This base carries a motor's encoder: spindle bearings, circuit board and cover. Datum: its joint with the brake housing, z toward the motor; angles from the horizontal.

- Brake housing: bore 73; octagonal face 85 across flats, 99 across corners; M3 threads on radius 45.5 at 50° and every 90°.
- Bearings: two of 8 × 16 × 5 with a spacer and a 20 N spring, filling z = +1.5 to −11.9, stopped at the front and bonded in.
- Spindle head, 18 across, ahead of z = +4.4; code disc, 44 across, z = −14.9 to −15.9.
- Board, 64 across, front face at z = −18.5, with three 2.7 holes on radius 27.5 at 30°, 150° and 270°.
- Cover: same octagon, socket 73 across and 5 deep, screw holes of 3.4 on radius 45.5 at 35° and every 90°; open notches, at least 6.4 wide, take the heads of the base's screws.

Both joints must keep water out. It runs near 92 °C. 20,000 a year.

A die casting in A380 brings plate, bearing hub and board posts in one piece, and only seats, joint faces, spigots, post ends and holes are cut.

The octagonal plate is 7 mm thick. A 73 mm spigot, 4.5 mm long, stands on each side with a groove for 1.5 mm cord. Cover and base screws sit at different angles, so the base stays fixed when the cover is off.

A 3 mm web carries the hub. Its bore is turned from one side in a single diameter of 16.02 mm, so both bearings lie in line and slip in for bonding. A 1.5 mm lip with a 13 mm bore stops the front ring, and ends 1.4 mm short of the spindle head.

Three posts reach z = −18.5 and are cut to one plane, because they set the reading distance to the code disc. They taper from 7.4 to about 6.5 mm, which leaves 2 mm round an M2.5 thread and clears the disc.

The part in build123d (millimetres):

```python
"""Encoder base."""

import functools
import math
from build123d import *

STOCK = 0.4
DRAFT = 1
CORE_DRAFT = 2
LEAD = 0.5
SLIP = 0.04  # comes off every spigot
PITCH = {2.5: 0.45, 3: 0.5, 4: 0.7, 5: 0.8}
CLEAR = {2.5: 2.9, 3: 3.4, 4: 4.5, 5: 5.3}
GROOVE_W = 2
GROOVE_DEEP = 1.15
GROOVE_AT = 1
FLANGE_CORNERS = 165
FRONT_L = 18
FRAME_L = 63
REAR_L = 27.5
HOUSING_L = 29
BOSS_L = 5.5
BASE_T = 7
FRAME_AT = -FRONT_L
REAR_AT = FRAME_AT - FRAME_L
HOUSING_AT = REAR_AT - REAR_L
BACK_AT = HOUSING_AT - HOUSING_L
BASE_AT = BACK_AT - BOSS_L
SPIGOT_L = 4.5
OCTAGON, OCTAGON_CORNERS = 85, 99  # across flats, across the cut corners
ENCODER_SPIGOT, ENCODER_SPIGOT_BORE = 73, 67
BASE_SCREW_R = 45.5
BASE_SCREW_ANGLE = 50
COVER_SCREW_ANGLE = 35
ENCODER_BEARING = (8, 16, 5)
BASE_WEB_AT, BASE_WEB_T, BASE_HUB_D, BASE_HUB_OUT, BASE_LIP_D, BASE_LIP_T = 2, 3, 23, 3, 13, 1.5
SPACER_L = 2.5
PRELOAD_HIGH = 0.9
POST_R, POST_D, POST_ANGLES, POST_THREAD = 27.5, 7, (30, 150, 270), 5.2
ENCODER_BEARING_AT = BASE_AT + BASE_HUB_OUT - BASE_LIP_T
DISC_HUB_AT = ENCODER_BEARING_AT - 2 * ENCODER_BEARING[2] - SPACER_L - PRELOAD_HIGH
SMALL_BOND = 0.02
DISC_HUB_NOSE = 1
DISC_HUB_T = 2
CODE_T = 1
SENSOR_H, READ_GAP = 0.9, 1.7  # the optical chip reads from 1.25 to 2.25 off the disc
CODE_AT = DISC_HUB_AT - DISC_HUB_NOSE - DISC_HUB_T - CODE_T
BOARD_AT = round(CODE_AT - READ_GAP - SENSOR_H, 2)
POST_H = BASE_AT - BOARD_AT


def tan(degrees):
    return math.tan(math.radians(degrees))


def polar(radius, degrees):
    return radius * math.cos(math.radians(degrees)), radius * math.sin(math.radians(degrees))


def circle_of(radius, first, count=4):
    return [polar(radius, first + 360 * k / count) for k in range(count)]


def outline(points, plane=Plane.XY):
    """A closed outline through (x, y) corners; a third number rounds that corner."""
    with BuildSketch() as flat:
        with BuildLine():
            Polyline(*[p[:2] for p in points], close=True)
        make_face()
        for radius in sorted({p[2] for p in points if len(p) == 3}):
            corners = [p[:2] for p in points if p[2:] == (radius,)]
            fillet([v for v in flat.vertices() if any(math.dist((v.X, v.Y), c) < 1e-6 for c in corners)], radius)
    face = flat.sketch.face()
    return plane * (face if face.normal_at().Z > 0 else -face)


def section(points):
    """Half a section, as (radius, z) corners, to revolve about Z."""
    return outline(points, Plane.XZ)


def spigot(d, z, way):
    """Corners of a spigot with its O-ring groove, from its root at z to its end."""
    r, floor = (d - SLIP) / 2, d / 2 - GROOVE_DEEP
    steps = [(r, 0), (r, GROOVE_AT), (floor, GROOVE_AT), (floor, GROOVE_AT + GROOVE_W), (r, GROOVE_AT + GROOVE_W), (r, SPIGOT_L - LEAD), (r - LEAD, SPIGOT_L)]
    return [(radius, z + way * s) for radius, s in steps]


def drilled_depth(d, thread):
    return round(thread + 1.5 * PITCH[d] + 0.1, 1)


@functools.cache
def tapped_hole(d, thread):
    """A blind tapped hole from z = 0 down, with its drill's run-out and point."""
    core, deep = (d - PITCH[d]) / 2, drilled_depth(d, thread)
    with BuildPart() as hole:
        revolve(section([(0, 0), (d / 2, 0), (d / 2, -thread), (core, -thread), (core, -deep), (0, -deep - core / tan(70))]), Axis.Z)
    return hole.part


def facing_back(z, places):
    return [Location((x, y, z), (180, 0, 0)) for x, y in places]


def octagon(z):
    half, cut = OCTAGON / 2, OCTAGON_CORNERS / math.sqrt(2) - OCTAGON / 2
    corners = [complex(x, y) * turn for turn in (1, 1j, -1, -1j) for x, y in ((half, cut), (cut, half))]
    return outline([(c.real, c.imag, 2) for c in corners], Plane.XY.offset(z))


BASE_SCREWS, COVER_SCREWS = circle_of(BASE_SCREW_R, BASE_SCREW_ANGLE), circle_of(BASE_SCREW_R, COVER_SCREW_ANGLE)
POSTS = [polar(POST_R, a) for a in POST_ANGLES]
REACH = FLANGE_CORNERS / 2 + 5  # a radius beyond every housing
BASE_HUB_END = DISC_HUB_AT - BASE_AT


def encoder_base_casting():
    """z = 0 is the face against the brake housing; the die parts there."""
    front, back, raw, rim, hub = STOCK, -BASE_T - STOCK, ENCODER_SPIGOT / 2 + STOCK, ENCODER_SPIGOT_BORE / 2, BASE_HUB_D / 2
    web, bore, lip = -BASE_WEB_AT - BASE_WEB_T, ENCODER_BEARING[1] / 2 - STOCK, BASE_HUB_OUT - BASE_LIP_T - STOCK
    with BuildPart() as casting:
        extrude(octagon(front), amount=back - front, taper=DRAFT)
        revolve(section([(0, front + SPIGOT_L), (raw, front + SPIGOT_L), (raw + 0.2, front), (raw + 0.2, back), (raw, back - SPIGOT_L), (0, back - SPIGOT_L)]), Axis.Z)
        revolve(section([(0, front + SPIGOT_L), (rim + 0.2, front + SPIGOT_L), (rim - 0.2, -BASE_WEB_AT, 1), (hub + 0.2, -BASE_WEB_AT, 1), (hub - 0.1, BASE_HUB_OUT), (0, BASE_HUB_OUT)]), Axis.Z, mode=Mode.SUBTRACT)
        revolve(section([(0, back - SPIGOT_L - 1), (rim + 0.25, back - SPIGOT_L - 1), (rim - 0.2, web, 1), (hub + 0.2, web, 1), (hub - 0.1, BASE_HUB_END), (bore + 0.1, BASE_HUB_END), (bore - 0.4, lip),
                         (BASE_LIP_D / 2 - STOCK, lip), (BASE_LIP_D / 2 - STOCK - 0.15, BASE_HUB_OUT), (0, BASE_HUB_OUT)]), Axis.Z, mode=Mode.SUBTRACT)
        with BuildSketch(Plane.XY.offset(web)):
            with Locations(*POSTS):
                Circle(POST_D / 2 + 0.2)
        extrude(amount=-POST_H - STOCK - web, taper=CORE_DRAFT)
    return casting.part


BASE_SEAT_R = (ENCODER_BEARING[1] + SMALL_BOND) / 2
BASE_BORE = [(BASE_SEAT_R + 0.3, BASE_HUB_END), (BASE_SEAT_R, BASE_HUB_END + 0.3), (BASE_SEAT_R, BASE_HUB_OUT - BASE_LIP_T),
             (BASE_LIP_D / 2, BASE_HUB_OUT - BASE_LIP_T), (BASE_LIP_D / 2, BASE_HUB_OUT + 1)]

inside = ENCODER_SPIGOT_BORE / 2 - 1
with BuildPart() as base:
    add(encoder_base_casting())
    for z, way in ((0, 1), (-BASE_T, -1)):
        revolve(section([(REACH, z), *spigot(ENCODER_SPIGOT, z, way), (inside, z + way * SPIGOT_L), (inside, z + way * (SPIGOT_L + 1)), (REACH, z + way * (SPIGOT_L + 1))]), Axis.Z, mode=Mode.SUBTRACT)
    revolve(section([(0, BASE_HUB_END), *BASE_BORE, (0, BASE_HUB_OUT + 1)]), Axis.Z, mode=Mode.SUBTRACT)
    split(bisect_by=Plane.XY.offset(-POST_H), keep=Keep.TOP)
    with Locations(*BASE_SCREWS):
        Hole(CLEAR[3] / 2, BASE_T + 1)
    with Locations(*COVER_SCREWS):
        Hole(3 / 2, BASE_T + 1)  # tapped M3
    with Locations(*facing_back(-POST_H, POSTS)):
        add(tapped_hole(2.5, POST_THREAD), mode=Mode.SUBTRACT)

result = base.part
```
